In a small toy gearbox this part turns the drive through a right angle, from a motor pinion with 10 teeth of module 0.5 and a profile shift of 0.2, with a reduction of 2.4. It spins at up to 3,500 rpm on a fixed 2 mm pin that crosses the motor's axis; measured along the pin from that axis, a thrust boss lies at −4.55 mm and another gear's hub at +2.4 mm, while the motor pinion covers 4.9 to 8.9 mm out from the pin. It then drives a 36-tooth gear of module 0.5 and a profile shift of −0.2, 11.4 mm away and between −0.7 and +1.9 mm, with a further reduction of 3.6, at up to 3.8 mN m when stalled; the box is greased and shut, and 50,000 are needed yearly.

The two reductions fix the teeth: 10 × 2.4 = 24 on the crown, and 36/3.6 = 10 on the pinion. Both are moulded as one acetal piece, which runs quietly on steel with a little grease and needs no joint to carry torque.

The crown's teeth lie between radii of 5.8 and 6.8 mm, inside the motor pinion's reach. They are kept to 1 mm of width because a crown tooth changes shape with radius. They stand from −3.2 to −2.2 mm. The motor pinion's tips reach 3.05 mm, so they clear the roots by 0.15 mm.

A 1.3 mm disc backs the teeth and runs on the thrust boss. The small pinion rises from it to +2.3 mm and covers the whole face of the next gear. Its profile shift of 0.2 thickens the roots of its ten teeth. Stalled, they carry 3.8 mN m / 2.5 mm = 1.5 N.

The bore is 2.2 mm, with a lead-in at both ends.

The model, in CadQuery:

```python
"""Crown gear."""

import math
import cadquery as cq

MODULE, BACKLASH, ADDENDUM, DEDENDUM, PRESSURE_ANGLE = 0.5, 0.1, 0.9, 1.25, 20  # gearing
SMALL = 10
CROWN = 24
SHIFT = 0.2  # on the pinions of ten teeth, and off their wheels
PIN_D = 2
RUN_PLAY = 0.2
STACK_FOOT = -4.5  # heights of the gears across the case
CROWN_ROOT, CROWN_TIP, CROWN_TOP, CROWN_INNER, CROWN_OUTER = -3.2, -2.2, 2.3, 5.8, 6.8


def sin(degrees):
    return math.sin(math.radians(degrees))


def cos(degrees):
    return math.cos(math.radians(degrees))


def bore(low, high, diameter, lead=0.15):
    """A bore with a lead-in at both ends."""
    r = diameter / 2
    return (
        cq.Workplane("XZ")
        .polyline([(0, low), (r + lead, low), (r, low + lead), (r, high - lead), (r + lead, high), (0, high)])
        .close()
        .revolve(360, (0, 0, 0), (0, 1, 0))
    )


def half_tooth(teeth, radius, shift, module=MODULE):
    """Half the angle that an involute tooth takes at a radius."""
    involute = lambda a: math.tan(a) - a
    pressure = math.radians(PRESSURE_ANGLE)
    base = module * teeth / 2 * math.cos(pressure)
    thick = module * (math.pi / 2 + 2 * shift * math.tan(pressure)) - BACKLASH / 2
    return math.degrees(thick / (module * teeth) + involute(pressure) - involute(math.acos(min(base / radius, 1))))


def gear_outline(plane, teeth, shift=0, module=MODULE):
    """An involute gear with a tooth on +x."""
    pitch = module * teeth / 2
    root, tip = pitch - (DEDENDUM - shift) * module, pitch + (ADDENDUM + shift) * module
    foot = max(root, pitch * cos(PRESSURE_ANGLE))
    halfway = 0.55 * foot + 0.45 * tip

    def flank(r, side, middle):
        angle = middle + side * half_tooth(teeth, r, shift, module)
        return r * cos(angle), r * sin(angle)

    outline = plane.moveTo(*flank(root, -1, 0))
    for k in range(teeth):
        middle = k * 360 / teeth
        if k > 0:
            outline = outline.lineTo(*flank(root, -1, middle))
        if foot > root:
            outline = outline.lineTo(*flank(foot, -1, middle))
        outline = (
            outline.threePointArc(flank(halfway, -1, middle), flank(tip, -1, middle))
            .lineTo(*flank(tip, 1, middle))
            .threePointArc(flank(halfway, 1, middle), flank(foot, 1, middle))
        )
        if foot > root:
            outline = outline.lineTo(*flank(root, 1, middle))
    return outline.close()


def teeth_between(low, high, teeth, shift=0):
    return gear_outline(cq.Workplane("XY", origin=(0, 0, low)), teeth, shift).extrude(high - low)


def crown_tooth_section(radius):
    """The rack tooth that the motor pinion rolls with at this radius of the crown."""
    rolling = radius * SMALL / CROWN
    slope = math.tan(math.acos(MODULE * SMALL / 2 * cos(PRESSURE_ANGLE) / rolling))
    half = math.pi * radius / CROWN - rolling * math.radians(half_tooth(SMALL, rolling, SHIFT)) - BACKLASH / 2
    foot, tip = half - (CROWN_ROOT + rolling) * slope, half - (CROWN_TIP + rolling) * slope
    return [(-foot, CROWN_ROOT), (foot, CROWN_ROOT), (tip, CROWN_TIP), (-tip, CROWN_TIP)]


tooth = (
    cq.Workplane("YZ", origin=(CROWN_INNER, 0, 0))
    .polyline(crown_tooth_section(CROWN_INNER))
    .close()
    .workplane(offset=CROWN_OUTER - CROWN_INNER)
    .polyline(crown_tooth_section(CROWN_OUTER))
    .close()
    .loft(ruled=True)
)

part = (
    cq.Workplane("XY", origin=(0, 0, STACK_FOOT))
    .circle(CROWN_OUTER + 0.1)
    .extrude(CROWN_ROOT - STACK_FOOT)
)
for k in range(CROWN):
    part = part.union(tooth.rotate((0, 0, 0), (0, 0, 1), k * 360 / CROWN))
part = part.union(teeth_between(CROWN_ROOT, CROWN_TOP, SMALL, SHIFT))
part = part.cut(bore(STACK_FOOT, CROWN_TOP, PIN_D + RUN_PLAY))

result = part
```
